- Keeps two copper conductors apart and stops dirt or scale from bridging them.
- The conductors are square tubes, 11 mm high, side by side with a 1.5 mm slit. Measured from the coil's contact face, the slit is parallel from 49.2 mm to the tips at 276 mm; before that the tubes spread.
- Up to 44 V at 15 to 30 kHz across the slit.
- It must stay in the slit when the coil is knocked about, and keep the tubes from closing.
- The tubes are water-cooled, but steel that may be red hot passes 4.4 mm above them.
- It goes in from below, after all hot work on the copper is done.
- 200 a year.

Heat from the steel decides the material: the strip's top edge faces it. Mica sheet insulates and neither melts nor chars there, as a plastic strip could.

I take it 1.2 mm thick. In a 1.5 mm slit that leaves 0.15 mm a side for a heat-resistant epoxy, which bonds it to both tubes and lets it slide in edgewise.

The strip is 11 mm wide, flush with the tubes, so no brittle edge stands up towards the steel. Its length of 226 mm fills the parallel part of the slit up to the tips. It stops where the tubes begin to spread, as air separates them from there on.

A plain rectangle is all this needs, laser-cut from sheet with no tool to pay for.

CAD program (OpenSCAD, mm):

```openscad
// Insulating strip. Mica between the two poles, from the knees to the tips.
// Drawn lying flat, its middle on the origin; in the coil it stands on edge, one end at the tips, 276 from the contact face.

$fn = 96;

REACH = 276;  // contact face to the tips of the leads
LEAD = 11;
SLIT = 1.5;
SPREAD = 8;  // degrees, each lead out to its flange half
KNEE_R = 3 * LEAD;
FLANGE_T = 9;
PORT_Y = 12;  // middle of the slit to each lead's axis at its flange end
SOCKET_DEPTH = 3;
STRIP_T = 1.2;  // leaves 0.15 a side for its adhesive
LEAD_Y = (SLIT + LEAD) / 2;
SOCKET_X = FLANGE_T - SOCKET_DEPTH;
SPREAD_L = (PORT_Y - LEAD_Y) / sin(SPREAD);
KNEE_X = SOCKET_X + SPREAD_L * cos(SPREAD);
KNEE_SETBACK = KNEE_R * tan(SPREAD / 2);
STRAIGHT_X = KNEE_X + KNEE_SETBACK;
STRIP_L = floor(REACH - STRAIGHT_X);

module strip() {
    linear_extrude(STRIP_T)
        square([STRIP_L, LEAD], center = true);
}

strip();
```
